- Covers three live fuses below a rotary switch and swings down for changing them; must stay shut while the switch is on.
- Datum: knob axis at the panel; x across, y up, z outwards.
- Holder, 49.5 mm wide: hinge holes 4.2 mm across at y −87.2, z 36.2, with bottoms at x ±22.1. A 3 mm slot, with its bottom at x ±22.7, leads into each from behind.
- Two beads at x ±7.9, undersides sloping from z 36.2 at the root to z 37 at the tip, stand out to y −32.25; space above them to y −30 is free for a catch.
- Fuses at x 0 and ±15.8, centred at y −54.6, tops at z 43.3; they must not jump out. Barriers between them end at z 47.4, and the cover shuts on these. The switch's front is at z 44.5 from y −30 up to y −12, where a boss under the knob rises to z 59.
- Knob: rear face at z 60.2. On, its nose points down and reaches y −16.3. Off, it points to +x, and nothing reaches below y −12. It sweeps between the two.
- Opened by hand, without tools. 20,000 a year.

The knob can be the lock if the cover reaches under it. A wall at the top edge rises to z 59.8, 0.4 mm below the nose, and starts at y −12.5. When on, the nose covers it by nearly 4 mm; when off, it is clear. It locks one way only: with the cover open, the knob can still be turned on, and the bare fuses are then live. No part of the cover can prevent that, so its inner face carries a warning, in letters 3 mm high and sunk 0.4 mm: WITH COVER OPEN KEEP SWITCH OFF. It stands upright to the reader when the cover hangs open. A ramp 3 mm deep on the side the nose comes from lets it press a nearly shut cover home. Cheeks beside the wall give the fingers a grip.

Catches and hinges must bend, so I mould the cover in flame-retardant polycarbonate. Two arms, 6 mm wide, hook 0.85 mm under the beads. Over 11.2 mm of length the strain is about 1.5 x 1.4 x 0.85 / 11.2² = 1.4%.

The hinge pins are 4 mm across with flats at 2.8 mm, so they pass the slots only with the cover swung open. Even then the skirts must spring apart by 0.5 mm a side, which keeps the open cover on. Ribs end 0.4 mm above the fuses. Windows over pins and barbs keep the mould a straight pull.

The model, in FreeCAD:

```python
"""Fuse cover."""

import math

import FreeCAD as App
import Part
from FreeCAD import Vector

PITCH, WALL, DRAFT = 15.8, 2, 0.6
POLES = (-PITCH, 0, PITCH)
PARTITIONS = (-PITCH / 2, PITCH / 2)
BOTH = (1, -1)
FUSE_D = 10.3
FUSE_Y = -54.6
DECK_Z = 26
STRAP_T = 1.52
CLIP_T = 0.61
CLIP_H = 10
CLIP_Z = DECK_Z + STRAP_T
FUSE_Z = CLIP_Z + CLIP_T + CLIP_H
COVER_W, COVER_Y, COVER_Z, SKIRT_Y, SKIRT_Z = 56, (-92.5, -12.3), (47.4, 49.5), -30.7, 34.4
GUARD_Z, CHEEK_Y, CHEEK_X, RAMP_X, RAMP_DEPTH = 59.8, -28, 24, (-1.5, 19.8), 3
HINGE_Y = -87.2
HINGE_Z = 36.2
HINGE_D = 4
HINGE_FLATS = 2.8
HINGE_X = 22.2
ARM_Y, ARM_T, ARM_W, BARB_Z, BARB, BARB_RISE = -32.15, (1.5, 1.1, 0.6), 6, 36.2, 0.95, 0.8  # snap arms

# Warning inside the cover: each line of text, and the y of its foot
WARNING = (("WITH COVER OPEN", -25), ("KEEP SWITCH OFF", -20))
LETTER_W, LETTER_H, LETTER_PITCH, PEN, SUNK = 2, 3, 2.8, 0.5, 0.4
# Corners of the pen's strokes: 0 to 2 across, 0 to 4 up
LETTERS = {" ": "", "C": "20 00 04 24", "E": "20 00 04 24, 02 22", "F": "00 04 24, 02 22", "H": "00 04, 02 22, 20 24",
           "I": "10 14", "K": "00 04, 24 02 20", "N": "00 04 20 24", "O": "00 04 24 20 00", "P": "00 04 24 22 02",
           "R": "00 04 24 22 02 20", "S": "00 20 22 02 04 24", "T": "10 14, 04 24", "V": "04 10 24", "W": "04 00 12 20 24"}


def pad(width, y, z, xs=(0,), r=0):
    """Drafted pads or pockets from y[0] to y[1], one at each of xs; they narrow from z[0] to z[1].
    r rounds their two corners at y[1]."""
    length, height = y[1] - y[0], abs(z[1] - z[0])
    inset = height * math.tan(math.radians(DRAFT))
    block = Part.makeWedge(-width / 2, 0, -length / 2, inset - length / 2, inset - width / 2,
                           width / 2, height, length / 2, length / 2 - inset, width / 2 - inset)
    block.rotate(Vector(0, 0, 0), Vector(1, 0, 0), 90)
    if r:
        centre = Vector(width / 2 - r, length / 2 - r, 0)
        notch = Part.makeBox(2 * r, 2 * r, height, centre)
        corner = Part.makeCone(r, r - inset, height, centre, Vector(0, 0, 1), 90)
        block = block.cut([notch, notch.mirror(Vector(0, 0, 0), Vector(1, 0, 0))])
        block = block.fuse([corner, corner.mirror(Vector(0, 0, 0), Vector(1, 0, 0))]).removeSplitter()
    if z[1] < z[0]:
        block.rotate(Vector(0, 0, 0), Vector(0, 1, 0), 180)
    return [block.translated(Vector(x, sum(y) / 2, z[0])) for x in xs]


def post(d, spots, z):
    """Drafted round posts, hanging from z[0] down to z[1]."""
    height = z[0] - z[1]
    inset = height * math.tan(math.radians(DRAFT))
    return [Part.makeCone(d / 2 - inset, d / 2, height, Vector(x, y, z[1])) for x, y in spots]


def across(points, width, xs=(0,)):
    """A (y, z) outline extruded across the poles, centred on each of xs."""
    solids = []
    for x in xs:
        outline = Part.makePolygon([Vector(x - width / 2, y, z) for y, z in points + points[:1]])
        solids.append(Part.Face(outline).extrude(Vector(width, 0, 0)))
    return solids


def guard():
    """The knob's nose rides up its ramp and lies over it when the switch is on; its cheeks are the cover's grip."""
    foot_z, length = COVER_Z[1] - 1, COVER_Y[1] - CHEEK_Y
    mid_y = CHEEK_Y + length / 2
    sections = []
    for w, d, z in ((COVER_W - 0.4, length - 0.1, foot_z), (2 * (CHEEK_X + WALL), length - 0.4, GUARD_Z)):
        sections.append(Part.makePolygon([
            Vector(-w / 2, mid_y - d / 2, z), Vector(w / 2, mid_y - d / 2, z),
            Vector(w / 2, mid_y + d / 2, z), Vector(-w / 2, mid_y + d / 2, z),
            Vector(-w / 2, mid_y - d / 2, z)]))
    wall = Part.makeLoft(sections, True, True)
    wall = wall.makeFillet(1.4, [e for e in wall.Edges
                                 if e.CenterOfMass.y > COVER_Y[1] - 1 and abs(e.CenterOfMass.x) > CHEEK_X])
    rim = [e for e in wall.Edges if e.CenterOfMass.z > GUARD_Z - 0.01]
    wall = wall.makeFillet(2, [min(rim, key=lambda e: e.CenterOfMass.y)])
    wall = wall.cut(pad(2 * CHEEK_X + 0.4, (CHEEK_Y - 3, COVER_Y[1] - WALL), (GUARD_Z, foot_z), r=0.8))
    ramp = Part.makePolygon([Vector(RAMP_X[0], 0, GUARD_Z), Vector(RAMP_X[1], 0, GUARD_Z - RAMP_DEPTH),
                             Vector(RAMP_X[1] + 0.2, 0, GUARD_Z), Vector(RAMP_X[0], 0, GUARD_Z)])
    return wall.cut(Part.Face(ramp).extrude(Vector(0, CHEEK_Y, 0)))


def lettering(text, foot_y, z):
    """Block letters drawn with a square pen, from z[0] to z[1]; their tops point to the hinge, to read upright on the open cover."""
    solids = []
    for n, letter in enumerate(text):
        mid_x = (n - (len(text) - 1) / 2) * LETTER_PITCH
        for stroke in LETTERS[letter].split(", "):
            corners = [(mid_x + (int(u) - 1) * (LETTER_W - PEN) / 2, foot_y - PEN / 2 - int(v) * (LETTER_H - PEN) / 4)
                       for u, v in stroke.split()]
            for (ax, ay), (bx, by) in zip(corners, corners[1:]):
                p, q = math.copysign(PEN / 2, bx - ax), math.copysign(PEN / 2, by - ay)
                points = [(ax - p, ay - q), (ax + p, ay - q), (bx + p, by - q), (bx + p, by + q), (bx - p, by + q), (ax - p, ay + q)]
                outline = Part.makePolygon([Vector(x, y, z[0]) for x, y in points + points[:1]])
                solids.append(Part.Face(outline).extrude(Vector(0, 0, z[1] - z[0])))
    return solids


half, (under, top) = COVER_W / 2, COVER_Z
cover = pad(COVER_W, COVER_Y, COVER_Z, r=1.5)[0]
cover = cover.makeFillet(1, [e for e in cover.Edges if e.CenterOfMass.z > top - 0.01])
cover = cover.fuse(pad(WALL, (COVER_Y[0], SKIRT_Y), (under, SKIRT_Z), [s * (half - WALL / 2) for s in BOTH]))
cover = cover.removeSplitter()
cover = cover.makeChamfer(1.1, [e for e in cover.Edges
                                if e.CenterOfMass.z < SKIRT_Z + 0.01 and abs(e.CenterOfMass.x) > half - 0.5])
cover = cover.fuse(guard())
# Ribs stiffen the plate and keep the fuses in their clips
cover = cover.fuse(pad(1.8, (COVER_Y[0], SKIRT_Y - 3), (under, under - 1), POLES))
cover = cover.fuse(pad(1.7, (FUSE_Y - 17, FUSE_Y + 17), (under, FUSE_Z + FUSE_D / 2 + 0.4), POLES))
cover = cover.fuse(post(5, [(s * 22.3, y) for s in BOTH for y in (-16, -76)], (under, under - 1.8)))
# Hinge pins and snap arms, each under a window for the mould
cover = cover.fuse(pad(2, (HINGE_Y - 3.3, HINGE_Y + 3.3), (under, SKIRT_Z), [s * (half - WALL) for s in BOTH]))
cover = cover.removeSplitter()
cover = cover.cut(pad(3.5, (HINGE_Y - HINGE_D / 2 - 0.2, HINGE_Y + HINGE_D / 2 + 0.2), (top, HINGE_Z),
                      [s * (HINGE_X + 1.5) for s in BOTH]))
pin_l = half - WALL - HINGE_X
for x in (HINGE_X, -HINGE_X - pin_l):
    pin = Part.makeCylinder(HINGE_D / 2, pin_l, Vector(x, HINGE_Y, HINGE_Z), Vector(1, 0, 0))
    flats = Part.makeBox(pin_l, 2 * HINGE_D, HINGE_FLATS, Vector(x, HINGE_Y - HINGE_D, HINGE_Z - HINGE_FLATS / 2))
    cover = cover.fuse(pin.common(flats))
cover = cover.fuse(across(
    [(ARM_Y + ARM_T[0], under), (ARM_Y + ARM_T[1], BARB_Z + BARB_RISE), (ARM_Y + ARM_T[2], BARB_Z - 2.2), (ARM_Y, BARB_Z - 2.2),
     (ARM_Y - BARB, BARB_Z - 0.4), (ARM_Y - BARB, BARB_Z), (ARM_Y, BARB_Z + BARB_RISE), (ARM_Y + 0.1, under)], ARM_W, PARTITIONS))
cover = cover.cut(across(
    [(ARM_Y + 0.1, under), (ARM_Y + 0.15, top), (ARM_Y - 1.55, top), (ARM_Y - 1.5, under)], ARM_W + 0.4, PARTITIONS))
# The knob can be turned on while the cover is open, so the inner face warns against it
for text, foot_y in WARNING:
    cover = cover.cut(lettering(text, foot_y, (under - 1, under + SUNK)))

result = cover.removeSplitter()
Part.show(result)
```
